A 160 kg tank-cleaning crawler is lifted by four eyes, two on the outer face of each track frame.

- The frame is a vertical side plate of stainless steel 316, 9.53 mm thick. The plate's inner side must stay flush, because a sliding fork passes close behind it.
- Accept a 0.5 t shackle (8 mm pin, 12 mm jaw) or a soft sling.
- Worst pull on one eye: 1,800 N, upward and up to 30° from vertical, in the vertical plane square to the side plate.
- Stand out no more than 31 mm from the plate, where neighbouring guide rollers protect it.
- Above the eye the rubber track's outer edge stands 4.7 mm proud of the plate, from 119 to 138 mm above the ring's centre, and can drift 2.7 mm farther out.
- Wet, oily service with frequent hosing down.
- 120 pieces a year.

The load comes across the eye's axis, the direction in which small eye bolts carry little or no rating. I therefore cut a ring from 7.94 mm stainless 316 plate and stand it in the plane of the pull.

The ring is 28 mm across with a 15 mm hole, so it stays 3 mm inside the guide rollers' reach and fits the shackle's jaw. An 18 mm wide tenon, as long as the side plate is thick, goes through that plate. It can be welded on both faces and dressed flush.

At the plate's face the moment is 1,800 N × 14 mm = 25 N·m. On 18 × 7.94 mm with rounded corners that gives about 63 MPa, so the thinner ring around the hole governs, and it needs a proof load. Blends of 3 mm ease the neck. The rims are rounded by 2 mm, but for a soft sling that is still a sharp edge: the radius should be no less than the loaded sling's thickness, about 5 mm, and the ring's 6.5 mm wall has room for only 3.2 mm. A soft sling is therefore never threaded through the ring. It hangs in the bow of a 1 t shackle, whose 10 mm bar gives it the 5 mm radius; the 0.5 t shackle's bar, about 7 mm thick, would be too sharp as well. The larger shackle's 11 mm pin passes through the 15 mm hole, and its eyes, about 23 mm across, stay 2.5 mm off the side plate. Its 17 mm jaw is loose on the ring, but 1,800 N is under a fifth of its rating. Behind each rear ring a guide roller stands 18.5 mm from the ring's middle, just where a centred 1 t shackle ends (half the jaw, 8.5 mm, and an eye about 10 mm thick). There the pin goes in from the front, and an 8 mm spacer on it, no wider than the shackle's eyes, sits between the ring and the front eye. The rear eye then ends at most 15 mm behind the ring's middle, about 3 mm clear of the roller.

A sling can't lean far inward over the crawler. The ring's centre is 14 mm from the plate, and the track's edge leaves 9.3 mm of that, or 6.6 mm once the track has drifted out, so beyond about 2.7° even a thin sling bears on the track. A soft sling round the 10 mm bow is 20 mm thick, 10 mm to each side of its line, and would rub even when upright: it must stand 3.4 mm farther out where the track's edge begins, 119 mm up. The crawler must therefore be lifted with a spreader frame at least 400 mm wide, which hangs no more than 1 m above the rings. The left and right rings' centres are 322 mm apart, so each sling's top is at least 39 mm farther out than its ring, and at the track's edge the sling has moved out by at least 39 × 119 / 1,000 = 4.6 mm. It may lean outward by up to 30°. The frame must be 249 mm long, the distance between the front and rear rings, so that no sling pulls out of its ring's plane.

CAD program (build123d, mm):

```python
"""Lifting eye."""

from functools import cache
from build123d import *

T8 = 7.94
T10 = 9.53
SIDES = (-1, 1)  # the tenon's two edges
RING_EYE_D = 28
RING_EYE_HOLE = 15
RING_EYE_ROUND = 2  # too sharp for a soft sling, which hangs in a 1 t shackle
RING_EYE_BLEND = 3
TENON_W = 18


def near(vertices, *points):
    return [vertices.sort_by_distance((*p, 0))[0] for p in points]


def eye_outline():
    """Own x runs outward from the side plate's face."""
    with BuildSketch() as outline:
        with Locations((-T10, 0)):
            Rectangle(T10 + RING_EYE_D / 2, TENON_W, align=(Align.MIN, Align.CENTER))
        with Locations((RING_EYE_D / 2, 0)):
            Circle(RING_EYE_D / 2)
            Circle(RING_EYE_HOLE / 2, mode=Mode.SUBTRACT)
        fillet(near(outline.vertices(), *[(0, s * TENON_W / 2) for s in SIDES]), RING_EYE_BLEND)
    return outline.sketch


@cache
def make_lifting_eye():
    with BuildPart() as eye:
        extrude(eye_outline(), T8)
        fillet([edge for edge in eye.edges().filter_by(Plane.XY) if edge.center().X > 1 - T10], RING_EYE_ROUND)
    return eye.part


result = make_lifting_eye()
```
